- Carries a motor's torque along a robot's forearm to a small bevel gear, inside a hollow shaft of 12 mm bore that turns at its own speed.
- Datum: the step inside the motor coupling, where its 10 mm bore begins. The bore is 12 mm long, with a 3 mm keyway.
- Plain bush, 10 mm bore, from 289 to 301, fixed in the hollow shaft. That shaft is 18 mm across, with its bearings 493 mm apart.
- Rubber lip seal for a 10 mm shaft, from 551.2 to 554.2.
- Bearing, 10 mm bore, from 555.2 to 560.2; a shim of about 1 mm follows.
- Bevel gear, 10 mm bore, from 561.2 to 583.9, with a 3 mm cross hole at 565.2.
- Bearing and gear are fitted from the front.
- Motor peak 3.8 Nm, reversing; up to 4,170 rpm.
- Yearly need: 400.

Everything on this shaft has a 10 mm bore, and the tube around it leaves only 1 mm. A collar would gain little and would stop parts from sliding along. So I keep it plain from end to end, 582.2 mm long, and the bearing is pressed up behind the gear and its shim.

The bush and the seal's lip both rub on the surface, which calls for a hard, ground shaft. Bought hardened shafting has that already. It is cut to length, faced and chamfered, and gets a keyway for the coupling and a 3 mm cross hole for the gear's pin.

At the cross hole, peak torque gives about 26 MPa. The bush decides the speed: without it, the 546 mm between coupling and bearing would whirl near 4,050 rpm, inside the working range. With it, the longer span is 283 mm, which alone would allow about 15,000 rpm. But the bush sits midway along the hollow shaft, which bends too: together they whirl near 9,000 rpm, still about twice the working speed.

The model, in CadQuery:

```python
"""Inner shaft, along z toward its bevel gear. z = 0 is at the arm's axis 3; the step in the coupling, the brief's datum, is at z = -49."""

import cadquery as cq

FOREARM_LENGTH = 660  # axis 3 to the wrist centre
LEAD_IN = 0.5  # chamfer on seats and spigots

WRIST_BELT = 114.8  # from the bevel gears' apex to the wrist centre

# DIN 6885 A
KEY_WIDTH = 3
KEY_LENGTH = 10
KEY_SUNK = 1.8

BEVEL_PIN = 3  # diameter
BEVEL_PIN_AT = 29  # distance from the cones' apex

INNER_SHAFT_D = 10
INNER_SHAFT_REAR = -49
INNER_SHAFT_KEY = -42.5
INNER_SHAFT_FRONT = FOREARM_LENGTH - WRIST_BELT - 12

shaft = (
    cq.Workplane("XY", origin=(0, 0, INNER_SHAFT_REAR))
    .circle(INNER_SHAFT_D / 2)
    .extrude(INNER_SHAFT_FRONT - INNER_SHAFT_REAR)
    .faces("<Z or >Z")
    .edges()
    .chamfer(LEAD_IN)
)

keyway = (
    cq.Workplane("YZ", origin=(INNER_SHAFT_D / 2, 0, INNER_SHAFT_KEY))
    .slot2D(KEY_LENGTH, KEY_WIDTH, 90)
    .extrude(-KEY_SUNK)
)

pin_hole = (
    cq.Workplane("YZ", origin=(0, 0, FOREARM_LENGTH - WRIST_BELT - BEVEL_PIN_AT))
    .circle(BEVEL_PIN / 2)
    .extrude(INNER_SHAFT_D / 2 + 1, both=True)
)

result = shaft.cut(keyway).cut(pin_hole)
```
